On the deck of a small laboratory printer, one part holds the motor that drives the sliding bed. Take the motor's axis as datum, x right and y back. The motor is 42 mm square, with M3 threads on a 31 mm square and a 22 mm pilot, and it hangs through a 43 mm square opening in the deck. Two bearing blocks, 34 mm wide and 32.6 mm long, stand over the part at (-43, -6.5) and (49, -6.5), each on four M3 screws at ±13.5 and ±8.5 from its middle. A limit switch sits on two M2 screws at x -27.75 and -18.25, y -30.4, and must adjust 1 mm either way along y. The belt, guided by two idler posts on the right-hand motor screws, pulls along y with up to 47 N, 13.5 mm above the deck. The blocks must sit flat. Quantity: 50 yearly.

Everything here lies in one plane, so the part is a flat laser cut in 1.5 mm steel, with no bends. The bearing blocks clamp it to the deck, and it needs no screws of its own.

The belt's pull tips the motor with 47 × 13.5 = 0.63 N m. Over screws 31 mm apart that is about 20 N on the pair, which the sheet takes easily because it is clamped on both sides of the opening.

The outline follows its neighbours. A strip 126 x 32.6 mm runs under both blocks, so each stands wholly on it and neither tilts. At the rear it runs on to y 24 between x ±23, overlapping the opening by 1.5 mm at the sides and 2.5 mm at the rear. A tongue 23 mm wide runs forward to y -38 for the switch, whose slots are 4.4 x 2.4 mm.

The pilot hole is 22.2 mm. The finish is 8 µm of zinc, which adds almost nothing under the blocks.

CAD program (FreeCAD, mm):

```python
"""Y motor plate."""

import FreeCAD as App
import Part
from FreeCAD import Vector

T = 1.5
M2_CLEAR = 2.4
M3_CLEAR = 3.4
LM6LUU, LM8LUU, LM6UU = (6, 12, 35), (8, 15, 45), (6, 12, 19)
GROOVES, GROOVE_W = {LM6LUU: (27, 11.5), LM8LUU: (35, 14.3), LM6UU: (13.5, 11.5)}, 1.1     # length over both grooves, diameter
NEMA17_HOLES = 31
MOTOR_PILOT = 22
SWITCH_HOLES = 9.5
STRIKE = 9.6                             # a striker stops so far from a switch's holes; the switch trips at 10.7 +-0.8
SWITCH_SLOT = M2_CLEAR + 2               # the switch is set once, by 1 mm either way
Y_RODS = (134, 226)
Y_BLOCK_Y = 53.5
BLOCK_W = 34
CIRCLIP_GAP = GROOVES[LM8LUU][0] - 2 * GROOVE_W
BLOCK_L = CIRCLIP_GAP - 0.2
BLOCK_HOLES = [(x, y) for x in (-13.5, 13.5) for y in (-8.5, 8.5)]
BLOCK_SCREWS = [(rod + x, Y_BLOCK_Y + y) for rod in Y_RODS for x, y in BLOCK_HOLES]
Y_MOTOR = (177, 60)
Y_SWITCH_X = 154
Y_MOTOR_SCREWS = [(Y_MOTOR[0] + a * NEMA17_HOLES / 2, Y_MOTOR[1] + b * NEMA17_HOLES / 2) for a in (-1, 1) for b in (-1, 1)]
BED_AT = (182, 52)
TABLE_L = 190
Y_RANGE = (-58.5, 61.5)
Y_SWITCH = (Y_SWITCH_X, BED_AT[1] - TABLE_L / 2 + T + Y_RANGE[1] + STRIKE)       # struck by the carriage's front flange
Y_SWITCH_SCREWS = [(Y_SWITCH[0] + s * SWITCH_HOLES / 2, Y_SWITCH[1]) for s in (-1, 1)]


def about(size, middle=0):
    return middle - size / 2, middle + size / 2


def outline(points, r):
    corners = [Vector(u, v, 0) for u, v in points]
    plate = Part.Face(Part.makePolygon(corners + corners[:1])).extrude(Vector(0, 0, T))
    return plate.makeFillet(r, [e for e in plate.Edges if e.BoundBox.ZLength > T / 2])


def holes(d, points):
    return [Part.makeCylinder(d / 2, T, Vector(u, v, 0)) for u, v in points]


def slots(length, width, points):
    """Slots along y."""
    r, h = width / 2, (length - width) / 2
    wire = Part.Wire([
        Part.LineSegment(Vector(r, -h, 0), Vector(r, h, 0)).toShape(),
        Part.Arc(Vector(r, h, 0), Vector(0, h + r, 0), Vector(-r, h, 0)).toShape(),
        Part.LineSegment(Vector(-r, h, 0), Vector(-r, -h, 0)).toShape(),
        Part.Arc(Vector(-r, -h, 0), Vector(0, -h - r, 0), Vector(r, -h, 0)).toShape(),
    ])
    slot = Part.Face(wire).extrude(Vector(0, 0, T))
    return [slot.translated(Vector(u, v, 0)) for u, v in points]


x, y = Y_MOTOR
left, right = Y_RODS[0] - BLOCK_W / 2, Y_RODS[1] + BLOCK_W / 2
near, far = about(BLOCK_L, Y_BLOCK_Y)
corners = [(left, near), (143, near), (143, 22), (166, 22), (166, near), (right, near), (right, far), (x + 23, far), (x + 23, y + 24),
           (x - 23, y + 24), (x - 23, far), (left, far)]
plate = outline([(u - x, v - y) for u, v in corners], r=2)
cuts = holes(MOTOR_PILOT + 0.2, [(0, 0)])                                 # NEMA 17
cuts += holes(M3_CLEAR, [(u - x, v - y) for u, v in Y_MOTOR_SCREWS + BLOCK_SCREWS])
cuts += slots(SWITCH_SLOT, M2_CLEAR, [(u - x, v - y) for u, v in Y_SWITCH_SCREWS])

result = plate.cut(cuts)
Part.show(result)
```
